- Ties together the upper ends of two steel posts on which a drone's propeller blades fold. Datum: the midpoint between the posts.
- Posts: 6 mm, 18.5 mm either side. Each has an M4 thread in its top, for a screw with a 7.6 mm head.
- Two M3 socket screws, 5 mm either side on the same line, lie below the plate. Their 5.5 mm heads must come out with the plate in place.
- A 15 mm spring washer round each post pushes up with 33 N.
- Each post pulls outward with about 0.76 kN at full speed.
- 960 a year; outdoors, spinning at up to 8,900 rpm.

A flat strap in tension is all this needs to be, so it is laser-cut from 1.9 mm 7075. The weakest place is the waist at the screw holes. The waist is 13 mm wide and the holes are 6 mm, to pass the 5.5 mm heads, which leaves 7 x 1.9 = 13.3 mm² and 57 MPa. Round the posts the ends are 16 mm across: 19 mm² and 40 MPa, with enough width to cover the spring washers.

A laser-cut hole is too rough to share load with a post, so both post holes are opened and reamed to 6 mm on the mill, at the exact pitch. If the pitch were out, one post would be bent before the propeller ever turned. The waist runs into the ends with 6 mm fillets. The plate is tumbled to take off its burrs, then anodised.

CAD program (build123d, mm):

```python
"""Propeller top plate."""

from build123d import *

PIVOT_X = 18.5
PROP_SCREW_X = 5
PIVOT_D = 6
STRAP_T, STRAP_END, STRAP_WAIST, STRAP_HOLE = 1.9, 16, 13, 6  # the propeller screws go in and out through its two middle holes
PROP_SCREWS = [(PROP_SCREW_X, 0), (-PROP_SCREW_X, 0)]
PIVOTS = [(PIVOT_X, 0), (-PIVOT_X, 0)]

with BuildPart() as plate:
    with BuildSketch() as outline:
        Rectangle(2 * PIVOT_X, STRAP_WAIST)
        with Locations(*PIVOTS):
            Circle(STRAP_END / 2)
        fillet([v for v in outline.vertices() if abs(v.X) < PIVOT_X and abs(v.Y) > 1], 6)
        with Locations(*PIVOTS):
            Circle(PIVOT_D / 2, mode=Mode.SUBTRACT)
        with Locations(*PROP_SCREWS):
            Circle(STRAP_HOLE / 2, mode=Mode.SUBTRACT)
    extrude(amount=STRAP_T)

result = plate.part
```
